A gripper closes two of these on a milk pitcher's handle. Both must be the same part, used turned by 180°. Measure from the gripper's axis and its front cover, z = 0.

Each is carried by a sliding tongue, 7 mm wide, centred 14 mm to one side of the axis and standing up to z = 16. Its flat face has M3 threads at z = 4.5 and 12, and is 3 mm from the axis when the grip is closed on the handle.

The handle is on the axis, 4 mm thick, and spans z = 30 to 46. A rubber pad, 36 mm along the handle, 16 mm across it and 1 mm thick, goes between. The pitcher's wall is 27 mm from the handle, and the jaw opens 8 mm into that gap.

Grip: 35 N at the pad. Milk, steam and daily wiping. 2,000 a year.

Tongue face and pad back both lie 3 mm from the axis, so the finger can be one flat plate with no bend. It is laser cut from 5 mm 6061, drilled and anodised, and needs no tooling.

The outline does the rest. A foot reaches sideways to the tongue, a 16 mm stem rises on the gripper's axis, and a 36 × 16 mm blade backs the whole pad. The blade is centred on the axis although the screws are 14 mm beside it, so the same piece serves on both sides.

In the stem just above the foot, 35 N acts on a 21 mm lever: 735 / 66.7 mm³ = 11 MPa. The foot takes more, beside the tongue. There 35 N on 29.25 mm twists a 16.5 × 5 mm section with 9.1 MPa, and on 10.5 mm bends it with 5.3 MPa: √(5.3² + 3 × 9.1²) = 17 MPa, where 6061-T6 yields at about 240. Thickness is there for stiffness, and 5 mm plus the pad still leaves 13 mm to the pitcher's wall with the jaw open.

The screws are countersunk from outside, so nothing catches the pitcher. Corners have 3 mm radii for wiping, and the foot clears the cover by 0.5 mm.

The part in CadQuery (millimetres):

```python
"""Finger, lying flat. x is measured across from the gripper's axis, and y along it, with the front cover at y = 108; the face toward tongue and pad is on z = 0."""

import cadquery as cq

CLEAR = {2: 2.4, 2.5: 2.7, 3: 3.4, 4: 4.5, 6: 6.6}
SUNK_HEAD, SINK = 2.24, 0.2  # ISO 10642 head in diameters, and its depth under the face
SHELL_END = 108
TONGUE_W = 7
TONGUE_Y = 14
TONGUE_TOP = 124
FINGER_W = 16
FINGER_T = 5
FINGER_TIP = 154
FINGER_SCREWS = (112.5, 120)
PAD_L = 36
HANDLE_W = 16


def finger_blank():
    """Lying flat: a foot on the sliding tongue, a stem, and a blade along the pitcher's handle."""
    heel, toe, stem, blade, neck = SHELL_END + 0.5, TONGUE_Y + TONGUE_W / 2 + 1.5, FINGER_W / 2, PAD_L / 2, FINGER_TIP - HANDLE_W
    outline = [
        (-stem, heel),
        (toe, heel),
        (toe, TONGUE_TOP + 1),
        (stem, TONGUE_TOP + 1),
        (stem, neck),
        (blade, neck),
        (blade, FINGER_TIP),
        (-blade, FINGER_TIP),
        (-blade, neck),
        (-stem, neck),
    ]
    return cq.Workplane("XY").polyline(outline).close().extrude(FINGER_T).edges("|Z").fillet(3)


finger = (
    finger_blank()
    .faces(">Z")
    .workplane(origin=(0, 0, FINGER_T))
    .pushPoints([(TONGUE_Y, y) for y in FINGER_SCREWS])
    .cskHole(CLEAR[3], SUNK_HEAD * 3 + 2 * SINK, 90)
)

result = finger
```
